The connector panel of a robot arm closes a sheet-steel box at the back of the base. The seal between the two is wanted here. The panel comes off whenever the backup cells are changed.

Requirements, from the panel's centre:

- The panel is 192 wide and 178 high, with 5 mm corners. The box wall behind it has a 150 × 150 window.
- Six M4 screws at x = ±86 and y = -79, 0 and 79.
- A steel spacer sleeve on each screw, 8 mm across and 2 mm long, sets the gap. The sleeves have to stay in place while the panel is off.
- Both faces are powder-coated sheet of 1.5 and 2 mm, which bends easily between screws.
- Dust, oil mist and splashes outside.
- 300 a year.

Thin sheet between screws up to 172 mm apart can't press hard on a seal, so the seal has to be soft. I choose closed-cell foam, cut from 3 mm sheet with a self-adhesive back. The spacers stop the panel at 2 mm, which squeezes the foam by a third and leaves it some reserve where the sheet bows.

The outline is that of the panel, 192 × 178 mm with 5 mm corners, and the opening matches the 150 × 150 mm window. This gives a band 21 mm wide at the sides and 14 mm above and below. The screws sit in the wide sides, with more than 6 mm of foam on either side of each hole.

The holes are 7.5 mm for sleeves of 8 mm. The foam therefore holds its sleeves when the panel is taken off. Plain foam would have nothing to hold it to the upright box wall, though, and once the screws were out it could drop off with the sleeves in it. That is why the sheet has a self-adhesive back. The gasket is stuck to the box, not to the panel, on paint wiped free of grease, and the sleeves are pushed in afterwards.

The part in build123d (millimetres):

```python
"""Panel gasket. Closed-cell foam, self-adhesive on the box's side, with a spacer round each screw."""

import math
from build123d import *

CENTRE = (0, 0)
FOAM = 3
SPACER = 8
BOX_WINDOW = (150, 150)
PANEL = (192, 178)
PANEL_SCREWS = [(y, z) for y in (-86, 86) for z in (-79, 0, 79)]


def point(axis, level, at=CENTRE):
    u, v = at
    return Vector({"X": (level, u, v), "Y": (u, level, v), "Z": (u, v, level)}[axis[-1]])


def disc(d, at=CENTRE):
    return [(*at, d / 2)]


def rim_edges(lobes):
    """The sides of an outline, each followed by the arc of the next lobe."""
    sides = []
    for a, b in zip(lobes, lobes[1:] + lobes[:1]):
        p, q = Vector(a[:2]), Vector(b[:2])
        span, along = (q - p).length, (q - p).normalized()
        out = Vector(along.Y, -along.X)
        if len(a) > 3:
            ra, rb = a[3] - a[2], a[3] - b[2]
            foot = (ra ** 2 - rb ** 2 + span ** 2) / (2 * span)
            centre = p + along * foot - out * math.sqrt(ra ** 2 - foot ** 2)
            m, n = (p - centre).normalized(), (q - centre).normalized()
            sides.append(Edge.make_three_point_arc(p + m * a[2], centre + (m + n).normalized() * a[3], q + n * b[2]))
        else:
            lean = (a[2] - b[2]) / span
            n = along * lean + out * math.sqrt(1 - lean ** 2)
            sides.append(Edge.make_line(p + n * a[2], q + n * b[2]))
    return [e for side, after in zip(sides, sides[1:] + sides[:1])
            for e in (side, Edge.make_tangent_arc(side @ 1, side % 1, after @ 0))]


def outline(lobes):
    if len(lobes) == 1:
        return Face(Wire.make_circle(lobes[0][2], Plane(origin=lobes[0][:2])))
    return Face(Wire(rim_edges(lobes)))


def prism(lobes, axis, start, end, taper=0, mode=Mode.ADD):
    """Extrudes an outline, or several, along an axis."""
    plane = {"X": Plane.YZ, "Y": Plane.XZ, "Z": Plane.XY}[axis[-1]]
    way = point(axis, end - start).normalized()
    sketches = [Pos(point(axis, start)) * (plane * outline(one)) for one in (lobes if isinstance(lobes[0], list) else [lobes])]
    extrude([s if s.normal_at().dot(way) > 0 else -s for s in sketches], abs(end - start), taper=taper, mode=mode)


def pierced(points, d, start, end):
    prism([disc(d, p) for p in points], "Z", start, end, mode=Mode.SUBTRACT)


with BuildPart() as gasket:
    with BuildSketch():
        RectangleRounded(*PANEL, 5)
        RectangleRounded(*BOX_WINDOW, 4, mode=Mode.SUBTRACT)
    extrude(amount=FOAM)
    pierced(PANEL_SCREWS, SPACER - 0.5, 0, FOAM)

result = gasket.part
```
